A hand lever on the left of our tug lifts its drive wheels through two eccentrics. Please design the shaft between them; 300 a year.

Positions are from the tug's centre line. The eccentrics lie 34 to 60 mm out on both sides. A damper and a stop piece lie between 210 and 244 mm on the left. All four have hexagon bores of 10.1 mm across flats and their own bearings. The lever's hub has the same hexagon bore and starts at 249 on the left, with a 4 mm cross pin at 257; the handle passes through it from 268 on.

The lever is pulled out 60 mm before it swings, and the shaft slides with it through all four bores. A spring draws it back with 27 to 51 N. The spring's sleeve, with an 11.8 mm bore, must be held on the right end with its outer face at 167 mm.

The lever's torque is up to 16 N m. The shaft is put in from the left.

It has to turn four parts and slide through them at the same time. A hexagon does both along its whole length without keys, and it can be bought as bright bar. So the shaft is a sawn length of 10 mm hexagon in C45, 438 mm long.

With 16 N m the hexagon sees about 16,000 / 188 = 85 MPa in torsion. With the lever pulled out, it twists about 3° between hub and far eccentric. The eccentrics have their own bearings, so their load doesn't bend it.

On the left it ends at 266 mm, 2 mm short of the handle. The 4 mm pin hole goes through two flats and is reamed in a jig. On the right the last 4 mm are turned to 9.5 mm, which leads the shaft into the bores, and behind them an 8 mm groove takes a retaining clip for the spring's sleeve. The sleeve passes over the hexagon's 11.5 mm corners. Blackening keeps the sliding fit.

CAD program (build123d, mm):

```python
"""Cam shaft. Hexagon bar along z, which counts from the tug's centre line, positive to its left. It carries the lever's hub, and slides in both eccentrics, the damper and the stop piece"""

from build123d import *

PIPE_D = 28
PIPE_R = PIPE_D / 2
CROSS_PIN = 4
HALF_W = 275
SHAFT_HEX = 10
SHAFT_X = (-172, 266)
SHAFT_GROOVE = (8, -168)
SIDE_STEP = (-14, 40)
HUB_X = HALF_W + PIPE_R - SIDE_STEP[1]
HUB_PIN = 8
FOOT = (Align.CENTER, Align.CENTER, Align.MIN)
CUT = Mode.SUBTRACT
Y = Vector(0, 1, 0)
Z = Vector(0, 0, 1)


def round_bar(d, z0, z1, mode=Mode.ADD):
    """A cylinder on the z axis."""
    with Locations((0, 0, z0)):
        Cylinder(d / 2, z1 - z0, align=FOOT, mode=mode)


def pegs(d, starts, way, length, mode=Mode.ADD):
    """Cylinders from each start along one way."""
    with Locations(*[Plane(origin=start, z_dir=way) for start in starts]):
        Cylinder(d / 2, length, align=FOOT, mode=mode)


def holes(d, starts, way, depth):
    """Holes from each start along one way."""
    pegs(d, starts, way, depth, CUT)


def hexagon(across_flats, z0, z1, mode=Mode.ADD):
    with BuildSketch(Plane.XY.offset(z0)) as s:
        RegularPolygon(across_flats / 2, 6, major_radius=False)
    extrude(s.sketch, z1 - z0, mode=mode)


def rims(part, *pairs):
    """The round edges about z with these (diameter, z)."""
    return [e for e in part.edges().filter_by(GeomType.CIRCLE) for d, z in pairs if abs(e.radius - d / 2) < 1e-3 and (e.arc_center - Z * z).length < 1e-3]


(z0, z1), (groove, seat) = SHAFT_X, SHAFT_GROOVE
with BuildPart() as p:
    hexagon(SHAFT_HEX, seat + 1.05, z1)
    round_bar(groove, seat, seat + 1.05)  # DIN 6799 groove
    round_bar(SHAFT_HEX - 0.5, z0, seat)
    chamfer(rims(p, (SHAFT_HEX - 0.5, z0)), 1)
    holes(CROSS_PIN, [(0, SHAFT_HEX, HUB_X + HUB_PIN)], -Y, 2 * SHAFT_HEX)

result = p.part
```
